The belly half of a small folding quadcopter's body carries four arms, a slide-in battery, the flight board and a downward camera; 100,000 are needed a year. From the body's centre at ground level (x forward, z up, mm), the arms turn about upright axes at (±62, ±49.2) on 11 mm bores, have knuckles 15.2 across from z 18.15 to 26.85, and swing 128° from 60° off the body's line toward its middle, each held by a sprung 35° nose that presses inward with up to 24 N. The upper body meets it at z 22.5, the battery is 36.9 wide with its underside at z 8.7 and enters from the tail to x 8.7, a chin cover closes a 38 wide bay forward of x 24.5, the 8 mm square camera sits at x 17.5, and a 20 N knock 46 mm out on an arm puts 0.92 N·m into its pivot. A 1.3 mm hinge cover closes each fork from z 27, screwed at the pivot and keyed between the fork's walls. The nose camera tilts on 3.2 mm trunnions at x 70, z 10.5. The flight board is screwed down in front at (40.8, ±11.8), z 26, and its rear rests on a deck screwed on at x −28 and 2, y ±22.4, z 22.5. The battery plugs into a header at x 12 with a guide rib on each side.

The knock at the pivots decides the shape, so the four forks are whole with the shell. It is moulded in ABS with 1.05 mm walls and 0.6° of draft, which suits 100,000 a year.

Each fork has a 1.2 mm floor and side walls up to z 27, one with a window for the arm. The walls run on inside the shell, one to a screw tower and the other as a buttress, and 4.8 mm webs tie the corner towers to the bay's wall or the battery's guide. That carries the knock past the thin skin, where, 25.6 mm inboard of the pivot, it has grown to 20 N × 71.6 mm = 1.43 N·m. The fork's floor and two walls alone take that at about 26 MPa, against some 40 MPa for ABS. Beside the window only one wall stands, and from 6.2 mm inboard of the pivot outward neither does. The 1.2 mm floor, 17.7 mm wide there, would see 20 N × 52.2 mm = 1.04 N·m, or some 250 MPa, on its own. So from the window outward the fork needs the hinge cover as its upper flange, 10.25 mm above the floor from middle to middle, which turns that moment into a push and a pull of about 100 N.

A 10.8 mm ring in each fork fits the arm's bore with 0.2 mm of play. Its notches for open and folded take the sprung nose. They are 0.4 mm deeper than the nose, so it rests on one flank and presses the arm to its stop.

Low ribs guide the battery. The slots in the belly all lie under it, with 0.15 mm between, so they air its underside but let next to none into the body; air for the flight board has to come in elsewhere. Four feet carry the body.

CAD program (build123d, mm):

```python
"""Lower shell."""

import math
from functools import cache
from build123d import *

WALL, THIN = 1.05, 1.0  # this shell's walls; its thin ribs and the walls of the parts round it
DRAFT = 0.6
PLAY = 0.15
LEAD_IN = 0.4  # chamfer of pins, keys and bores
SEAM = 22.5  # the upper body meets this shell, and the arms' halves part, at this height
PILOT, CLEAR, BOSS, HEAD_ROOM, TOWER = 1.3, 1.9, 3.6, 3.5, 5.3
SMALL_PILOT = 1.1
SMALL_BOSS = 3.2
SEAT = 1.2  # plastic under a screw's head
NOSE, TAIL, HALF_WIDTH = 75, -74, 27
NOSE_BOW, TAIL_BOW, NOSE_CORNER, TAIL_CORNER = 130, 260, 10.5, 10
BELLY, CHIN, BELLY_STEP, BELLY_EDGE = 7.5, 5, (18, 23), 5.5
FLOOR = BELLY + WALL
FEET, FOOT = [(47, 20.6), (-47, 18.6)], (12, 2.8)
CORNER_SCREWS, WAIST_SCREWS = [(x, s * 22.7) for x in (58, -58) for s in (1, -1)], [(16.8, s * 20) for s in (1, -1)]
SHELL_SCREWS = CORNER_SCREWS + WAIST_SCREWS
TOWER_WEB, GUIDE_TOP = 4.8, FLOOR + 2.6  # the width of the corner towers' webs; the top of the battery's guides
SLOT_X, SLOT_PITCH, SLOT_WIDTH, MIDDLE_SLOTS, SIDE_SLOTS = 4.5, 4.6, 1.6, 13, 8
BAY_X, BAY_HALF, BAY_TOP = 24.5, 19, 12.3  # the chin cover closes this bay
CHIN_SCREWS = [(x, s * 16.1) for x in (33, 63.5) for s in (1, -1)]
DECK_SCREWS = [(x, s * 22.4) for x in (-28, 2) for s in (1, -1)]
FLOW_X, FLOW_SIDE, FLOW_HOLE, AERIAL_HOLE = 17.5, 8, 6.4, (21.5, 12.5)
BELLY_SEAM = (13, 13.6)
PIVOT_X = 62
PIVOT_Y = 49.2
ARM_ANGLE = 60
FOLD = 128
FORK_BOTTOM = 16.8
FORK_FLOOR = 18
FORK_TOP = 27
FORK_TIP, FORK_HALF, FORK_FLARE, FORK_CORNER = 8.3, 8, 0.058, 6.5
HEEL = 6.2
BEAM_HALF = 7.4
BEAM_TAPER = 0.045
BEAM_DEPTH = 3.2
BEAM_FLOOR = SEAM - BEAM_DEPTH + THIN
LOWER_PIVOT, UPPER_PIVOT, PIVOT_TOP = 5.4, 4.8, 19.9
FORK_KEYS = {1: (-27, -22), -1: (-17, -12)}
KEY_THICK = 1.25
KEY_PLAY = 0.08
CAM_R, CAM_WALL, CAM_TOP, NOTCH_SPARE = 5.4, 1.3, 22.4, 0.4  # the arm turns on the fork's notched cam
DETENT_TIP = 4.35
DETENT_NOSE = 0.6
DETENT_FLANK = 35
TILT_X = 70
TILT_Z = 10.5
CAMERA_BACK = 4.5
TRUNNION = 3.2
CRADLE_Y = (11.3, 13.3)
CELL = (60, 34, 10)
CELL_X = -31
CELL_GUARD = 2
PACK_FRONT = 8.6
PACK_HALF = 18.45
PACK_BEVEL = 1.6
CELL_ROOM = (CELL_X - CELL[0] / 2 - 0.3, CELL_X + CELL[0] / 2 + CELL_GUARD + 0.3)
LATCH_HALF = 4.6
SLIT = 0.8
LATCH_FRONT = CELL_ROOM[0] - THIN - SLIT
BARB_X = -66.4
NUB = (2.6, 4.4, 3)
TAIL_CUT = -69
CONTACT_Z = 17
CONTACT_X = 12
PLUG_HALF, PLUG_RIB = 4.5, (1.2, 1)  # the header's guide ribs
BOARD_Z = 26
BOARD_SCREWS = [(x, s * 11.8) for x in (-16.8, 40.8) for s in (1, -1)]
ARMS = [("front left", 1, 1, -37.8), ("rear right", 1, -1, -27.5), ("front right", -1, 1, 30.3), ("rear left", -1, -1, 34)]


def lean(height, angle=DRAFT):
    return abs(height) * math.tan(math.radians(angle))


def polar(radius, angle):
    return radius * math.cos(math.radians(angle)), radius * math.sin(math.radians(angle))


def pivot_place(hand, end):
    return Location((end * PIVOT_X, hand * end * PIVOT_Y, 0), (0, 0, hand * ARM_ANGLE + 90 - 90 * end))


def at_all_corners(shape):
    """A feature of the front left fork, drawn about its pivot, at all four forks."""
    return [(shape if hand > 0 else shape.mirror(Plane.XZ)).moved(pivot_place(hand, end)) for _, hand, end, _ in ARMS]


def post(x, y, d, root, tip, draft=DRAFT):
    """A round boss or core pin, d across at its root."""
    plane = Plane((x, y, root), x_dir=(1, 0, 0), z_dir=(0, 0, tip - root))
    if not draft:
        return Solid.make_cylinder(d / 2, abs(tip - root), plane)
    return Solid.make_cone(d / 2, d / 2 - lean(tip - root, draft), abs(tip - root), plane)


def prism(corners, root, tip, draft=DRAFT):
    """A straight-sided feature with these corners at its root, drafted toward its tip."""
    base = Wire.make_polygon([(x, y, root) for x, y in corners])
    inward = math.copysign(lean(tip - root, draft), draft * sum(a[0] * b[1] - b[0] * a[1] for a, b in zip(corners, corners[1:] + corners[:1])))
    top = []
    for before, here, after in zip(corners[-1:] + corners, corners, corners[1:] + corners[:1]):
        a, b = ((Vector(q) - Vector(p)).normalized().rotate(Axis.Z, 90) for p, q in ((before, here), (here, after)))
        top.append(Vector(*here, tip) + (a + b) * (inward / (1 + a.dot(b))))
    return Solid.make_loft([base, Wire.make_polygon(top)], ruled=True)


def rib(x0, x1, y0, y1, root, tip, draft=DRAFT):
    return prism([(x0, y0), (x1, y0), (x1, y1), (x0, y1)], root, tip, draft)


def pointed(solid, way, size=LEAD_IN):
    """A pin or key with a lead-in round its upper (1) or lower (-1) end."""
    return solid.chamfer(size, None, solid.faces().sort_by(Axis.Z)[-1 if way > 0 else 0].outer_wire().edges())


def bar(corners, along):
    """A straight feature with these corners at one end."""
    return Solid.extrude(Face(Wire.make_polygon(corners)), along)


def within(features, *rooms):
    """Bosses and ribs, trimmed to the room that they stand in."""
    limit = rooms[0].fuse(*rooms[1:]) if rooms[1:] else rooms[0]
    return [feature & limit for feature in features]


def screw_well(x, y, mouth, seat, head=HEAD_ROOM, shank=CLEAR, through=SEAT):
    """The counterbore and hole for a screw that goes in from below."""
    return post(x, y, head, seat, mouth, -DRAFT).fuse(post(x, y, shank, seat, seat + through, 0))


def plan(inset, z, corner=None):
    half = HALF_WIDTH - inset
    front = NOSE - NOSE_BOW + math.sqrt((NOSE_BOW - inset) ** 2 - half**2)
    back = TAIL + TAIL_BOW - math.sqrt((TAIL_BOW - inset) ** 2 - half**2)
    with BuildSketch(Plane.XY.offset(z)) as outline:
        with BuildLine():
            ThreePointArc((front, -half), (NOSE - inset, 0), (front, half))
            Line((front, half), (back, half))
            ThreePointArc((back, half), (TAIL + inset, 0), (back, -half))
            Line((back, -half), (front, -half))
        make_face()
        fillet([v for v in outline.vertices() if v.X > 0], corner or NOSE_CORNER - inset)
        fillet([v for v in outline.vertices() if v.X < 0], corner or TAIL_CORNER - inset)
    return outline.sketch


@cache
def hull(inset=0.0):
    """The body below the seam, so far inside its skin."""
    with BuildPart() as body:
        loft([plan(inset + lean(SEAM), 0), plan(inset, SEAM)], ruled=True)
        with BuildSketch(Plane.XZ) as side:
            step = [(BELLY_STEP[0] + inset / 4, BELLY + inset), (BELLY_STEP[1] + inset / 4, CHIN + inset)]
            Polygon((TAIL - 5, BELLY + inset), *step, (NOSE + 5, CHIN + inset), (NOSE + 5, SEAM + 1), (TAIL - 5, SEAM + 1), align=None)
            fillet([v for v in side.vertices() if abs(v.X - step[0][0]) < 0.1], 8 + inset)
            fillet([v for v in side.vertices() if abs(v.X - step[1][0]) < 0.1], 12 - inset)
        extrude(amount=HALF_WIDTH + 5, both=True, mode=Mode.INTERSECT)
        low = [e for e in body.edges() if e.bounding_box().max.Z < FLOOR + 2]
        fillet([e for e in low if e.bounding_box().size.X > 0.1], BELLY_EDGE - inset)
    return body.part.solid()


def bay(out, top=None):
    return rib(BAY_X - out, NOSE + 5, -BAY_HALF - out, BAY_HALF + out, CHIN - 1, top or BAY_TOP + out)


def nose_opening():
    return (bay(0, SEAM) & rib(60, NOSE + 5, -30, 30, 0, SEAM, 0)).cut(hull(WALL + PLAY))


def tail_opening():
    half = PACK_HALF + 0.1
    return rib(TAIL - 3, TAIL_CUT, -half, half, CHIN, SEAM + 1, -DRAFT).fuse(rib(TAIL - 2, TAIL_CUT + 5, -half, half, FLOOR, SEAM + 1, 0))


def flow_pod(wall):
    """The boss under the belly that holds the flow camera; with no wall, the room in it."""
    half = FLOW_SIDE / 2 + PLAY + wall
    if wall:
        return rib(FLOW_X - half, BAY_X + 0.5, -half, half, BELLY + WALL / 2, CHIN)
    return rib(FLOW_X - half, FLOW_X + half, -half, half, CHIN + WALL, FLOOR + 1, 0)


def fork_side(side, inset, y):
    """Where the fork's side, so far inside its face, crosses the line at y on the body."""
    along, across = polar(1, ARM_ANGLE)[::-1]
    half = FORK_HALF + FORK_TIP * FORK_FLARE - inset
    x = (y - PIVOT_Y - side * half * across) / (along - side * FORK_FLARE * across)
    return x, side * (half - x * FORK_FLARE)


def fork_plan(inset, z, root=HALF_WIDTH - THIN):
    tip, half = FORK_TIP - inset, FORK_HALF - inset
    with BuildSketch(Plane.XY.offset(z)) as outline:
        Polygon(fork_side(-1, inset, root + inset), (tip, -half), (tip, half), fork_side(1, inset, root + inset), align=None)
        fillet(outline.vertices().group_by(Axis.X)[-1], FORK_CORNER - inset)
    return outline.sketch


def fork_lug(side, x0, x1, gap):
    """The corners of a lug that lies along the inside of a fork's wall, so far from it."""
    def wall(x):
        return FORK_HALF + (FORK_TIP - x) * FORK_FLARE - WALL
    return [(x, side * (wall(x) - inset)) for x, inset in ((x0, gap), (x1, gap), (x1, KEY_THICK + 0.1), (x0, KEY_THICK + 0.1))]


def fork_buttress(side, insets, start, end, root):
    """The fork's wall, carried on inside the shell from y = start to end."""
    return prism([fork_side(side, inset, y) for inset, y in ((insets[0], start), (insets[0], end), (insets[1], end), (insets[1], start))], root, FORK_TOP)


def detent_wedge(half):
    """The plunger's nose in plan, out to that half width."""
    back = DETENT_TIP + (half - DETENT_NOSE / 2) * math.tan(math.radians(DETENT_FLANK))
    return [(back, half), (DETENT_TIP, DETENT_NOSE / 2), (DETENT_TIP, -DETENT_NOSE / 2), (back, -half)]


def cam():
    """The arm's lower pivot, notched for open and folded. A notch is deeper than the nose, which rests on one flank and presses the arm to its stop"""
    lead = NOTCH_SPARE / math.tan(math.radians(DETENT_FLANK))
    with BuildPart() as ring:
        add(pointed(post(0, 0, 2 * CAM_R, FORK_FLOOR, CAM_TOP), 1))
        add(post(0, 0, 2 * (CAM_R - CAM_WALL), FORK_FLOOR, CAM_TOP, -DRAFT), mode=Mode.SUBTRACT)
        add(post(0, 0, LOWER_PIVOT, FORK_FLOOR, PIVOT_TOP))
        for angle, side in ((0, -1), (FOLD, 1)):
            add(rib(1.6, CAM_R - CAM_WALL + 0.3, side * lead - 1.9, side * lead + 1.9, FORK_FLOOR, CAM_TOP).rotate(Axis.Z, angle))
            notch = [(x - NOTCH_SPARE, y + side * lead) for x, y in detent_wedge(3.6)]
            add([prism(notch, BEAM_FLOOR - 0.3, CAM_TOP, 0).rotate(Axis.Z, angle), prism(notch, CAM_TOP - LEAD_IN, CAM_TOP + 0.1, -45).rotate(Axis.Z, angle)], mode=Mode.SUBTRACT)
        add(post(0, 0, UPPER_PIVOT + 0.2, PIVOT_TOP, CAM_TOP, 0), mode=Mode.SUBTRACT)
    return ring.part.solid()


def beam_half(x):
    return BEAM_HALF - x * BEAM_TAPER


def trough():
    """The room in a fork: a stop block on the closed side, and a window whose edge the folded beam meets."""
    inner, outer = (tuple(Vector(x, beam_half(x)).rotate(Axis.Z, FOLD))[:2] for x in (15.7, 22))
    sill = HALF_WIDTH + 0.4
    corners = [(-HEEL, -12), (12, -12), (12, outer[1]), outer, inner, fork_side(1, WALL, sill), fork_side(-1, WALL, sill),
               (-HEEL - 3, -7.9), (-HEEL - 1.6, -HEEL), (-HEEL, -HEEL)]
    return prism(corners, FORK_FLOOR, FORK_TOP + 1, -DRAFT)


def fork():
    with BuildPart() as part:
        loft([fork_plan(lean(z - SEAM), z) for z in (FORK_BOTTOM, SEAM, FORK_TOP)], ruled=True)
        chamfer([e for e in part.edges().group_by(Axis.Z)[0] if e.bounding_box().max.X > -5], 0.4)
        add(trough(), mode=Mode.SUBTRACT)
        cable_way = [fork_side(side, WALL - 0.06, y) for side, y in ((-1, 24), (-1, 29), (1, 29), (1, 24))]
        add(prism(cable_way, SEAM, FORK_TOP + 1, -DRAFT), mode=Mode.SUBTRACT)
        add(cam())
        # Stops before and behind the hinge cover's keys, so that the cover is the fork's upper flange
        taper = lean(FORK_TOP - FORK_FLOOR)
        for side, (x0, x1) in FORK_KEYS.items():
            add([prism(fork_lug(side, x, x + 2.2, -0.4), FORK_FLOOR, FORK_TOP) for x in (x0 - KEY_PLAY - 2.2 + taper, x1 + KEY_PLAY - taper)])
    return part.part.solid()


def lower_wells():
    wells = [screw_well(x, y, CHIN - 1, FORK_TOP - SEAT) for x, y in SHELL_SCREWS]
    return wells + at_all_corners(screw_well(0, 0, FORK_BOTTOM - 1, PIVOT_TOP - SEAT))


def plug_post(side):
    """Its groove takes a rib of the battery's header, and with it the push and pull of the pack"""
    half, inner, top = PLUG_RIB[0] / 2 + 0.05, PLUG_HALF + 0.05, CONTACT_Z + 2
    groove = rib(CONTACT_X - half, CONTACT_X + half, side * (inner - 1), side * (inner + PLUG_RIB[1]), CONTACT_Z - 2.6, top + 1, -DRAFT)
    return rib(CONTACT_X - half - 1.3, CONTACT_X + half + 1.3, side * inner, side * (inner + PLUG_RIB[1] + 1.2), BELLY, top).cut(groove)


def pack_key(side):
    """It fills the room under the pack's bevel, and stops a pack that is upside down at the mouth"""
    y, size = PACK_HALF + 0.25, PACK_BEVEL + 0.15
    return bar([(TAIL_CUT + 0.5, side * v, z) for v, z in ((y, FLOOR + size), (y - size - 0.3, FLOOR - 0.3), (y, FLOOR - 0.3))], (6, 0, 0))


def trunnion_seat():
    reach = CRADLE_Y[1] + 0.5
    return Solid.make_cylinder(TRUNNION / 2 + 0.1, 2 * reach, Plane((TILT_X, -reach, TILT_Z), z_dir=(0, 1, 0)))


def ring_lead_ins():
    """The cradles open toward their split, so that the friction rings slide in"""
    section = [(LEAD_IN, 0), (-0.1, 1.1), (-0.1, -1.1)]
    return [bar([(TILT_X - 2.8, s * (CRADLE_Y[0] + y), TILT_Z + z) for y, z in section], (5.6, 0, 0)) for s in (1, -1)]


with BuildPart() as shell:
    add([hull(), flow_pod(WALL)])
    add([bay(0), hull(WALL).cut(bay(WALL))], mode=Mode.SUBTRACT)
    # Buttresses and screw towers that carry the forks, deck bosses, battery guides and stops
    inside = at_all_corners(fork_buttress(1, (-0.2, WALL + 0.4), HALF_WIDTH - THIN / 2, 19.2, CHIN))
    for screws, half in ((CORNER_SCREWS, TOWER_WEB / 2), (WAIST_SCREWS, 0.6)):
        for x, y in screws:
            inside += [post(x, y, TOWER, FORK_TOP, CHIN, -DRAFT), rib(x - half, x + half, y, math.copysign(HALF_WIDTH, y), CHIN, SEAM)]
    # A web joins each corner tower fully to the bay's wall or the battery's guide beside it
    for x, y in CORNER_SCREWS:
        inside.append(rib(x - TOWER_WEB / 2, x + TOWER_WEB / 2, math.copysign(BAY_HALF, y), y, CHIN, BAY_TOP + WALL if x > 0 else GUIDE_TOP))
    for x, y in DECK_SCREWS:
        inside += [post(x, y, SMALL_BOSS, SEAM, BELLY, -DRAFT), rib(x - 0.6, x + 0.6, y, math.copysign(HALF_WIDTH, y), BELLY, SEAM - 2)]
    for s in (1, -1):
        inside.append(rib(TAIL_CUT + 3, PACK_FRONT, s * (PACK_HALF + 0.15), s * (PACK_HALF + 0.15 + THIN), BELLY, GUIDE_TOP))
        inside.append(rib(PACK_FRONT, PACK_FRONT + THIN, s * 9, s * 16, BELLY, FLOOR + 2.5, 0))
        inside.append(rib(BELLY_SEAM[0] - 0.6, BELLY_SEAM[1] + 0.6, s * (PLUG_HALF + 1), s * (WAIST_SCREWS[0][1] - 1), BELLY, FLOOR + 0.3, 0))
        inside += [plug_post(s), rib(CONTACT_X + 1, BAY_X, s * (PLUG_HALF + 0.2), s * (PLUG_HALF + 0.2 + THIN), CHIN, FLOOR + 3)]
    add(within(inside, hull(WALL / 2).cut(bay(WALL / 2)), rib(TAIL, NOSE, -HALF_WIDTH, HALF_WIDTH, SEAM, FORK_TOP, 0)))
    # The bay's ceiling: cable window, camera notch, trunnion caps, bosses for chin and board
    add([nose_opening(), tail_opening(), flow_pod(0), rib(29, 58, -8.5, 8.5, BAY_TOP - 1, BAY_TOP + 2, 0)], mode=Mode.SUBTRACT)
    add([pack_key(s) for s in (1, -1)])
    add(rib(TILT_X - CAMERA_BACK - 1.5, NOSE, -CRADLE_Y[0], CRADLE_Y[0], BAY_TOP - 1, BAY_TOP + 2, 0), mode=Mode.SUBTRACT)
    for s in (1, -1):
        add(rib(TILT_X - 2.7, TILT_X + 2.7, s * CRADLE_Y[0], s * CRADLE_Y[1], BAY_TOP, TILT_Z + 0.1, 0))
    add([trunnion_seat(), *ring_lead_ins()], mode=Mode.SUBTRACT)
    add([post(x, y, BOSS, BAY_TOP + WALL, BAY_TOP + 5.5) for x, y in CHIN_SCREWS])
    add([post(x, y, SMALL_BOSS, BOARD_Z, BAY_TOP + WALL, -DRAFT) for x, y in BOARD_SCREWS if x > 0])
    add([*at_all_corners(fork()), *at_all_corners(fork_buttress(-1, (0.1, WALL + KEY_THICK + 0.35), 29.5, CORNER_SCREWS[0][1] + 1, FORK_FLOOR))])
    for x, y in FEET:
        for s in (1, -1):
            with BuildSketch(Plane.XY.offset(FLOOR if x < 0 else CHIN + WALL)) as sole:
                with Locations((x, s * y)):
                    RectangleRounded(*FOOT, 1.2)
            extrude(amount=-(FLOOR if x < 0 else CHIN + WALL), taper=3)
    # Belly: three rows of vents, and the catch for the battery's barb with a way out for its nub
    with BuildSketch(Plane.XY.offset(BELLY - 1)):
        with Locations([(SLOT_X - k * SLOT_PITCH, 0) for k in range(MIDDLE_SLOTS)]):
            SlotOverall(7.6, SLOT_WIDTH, rotation=90)
        for s in (1, -1):
            with Locations([(SLOT_X - 3 - k * SLOT_PITCH, s * 11.4) for k in range(SIDE_SLOTS)]):
                SlotOverall(10.5, SLOT_WIDTH, rotation=-s * 52)
        with Locations((BARB_X - PLAY, 0)):
            Rectangle(LATCH_FRONT - BARB_X + 0.7, 2 * LATCH_HALF + 1, align=(Align.MIN, Align.CENTER))
            Rectangle(BARB_X - TAIL_CUT + 1, NUB[1] + 0.8, align=(Align.MAX, Align.CENTER))
    extrude(amount=WALL + 1.2, mode=Mode.SUBTRACT)
    # The flow camera's eye, the aerial's hole, and the seam across the belly
    add([post(FLOW_X, 0, FLOW_HOLE, CHIN - 1, CHIN + WALL, 0), post(*AERIAL_HOLE, 2, CHIN - 1, FLOOR, 0)], mode=Mode.SUBTRACT)
    add([rib(*BELLY_SEAM, s * (FLOW_SIDE / 2 + PLAY + WALL + 0.3), s * (WAIST_SCREWS[0][1] - 1), BELLY - 1, BELLY + 0.25, 0) for s in (1, -1)], mode=Mode.SUBTRACT)
    add(lower_wells(), mode=Mode.SUBTRACT)
    add([post(x, y, PILOT, BAY_TOP, BAY_TOP + 5.5, 0) for x, y in CHIN_SCREWS], mode=Mode.SUBTRACT)
    add([post(x, y, SMALL_PILOT, SEAM, SEAM - 4, 0) for x, y in DECK_SCREWS], mode=Mode.SUBTRACT)
    add([post(x, y, SMALL_PILOT, BOARD_Z, BOARD_Z - 4, 0) for x, y in BOARD_SCREWS if x > 0], mode=Mode.SUBTRACT)

result = shell.part
```
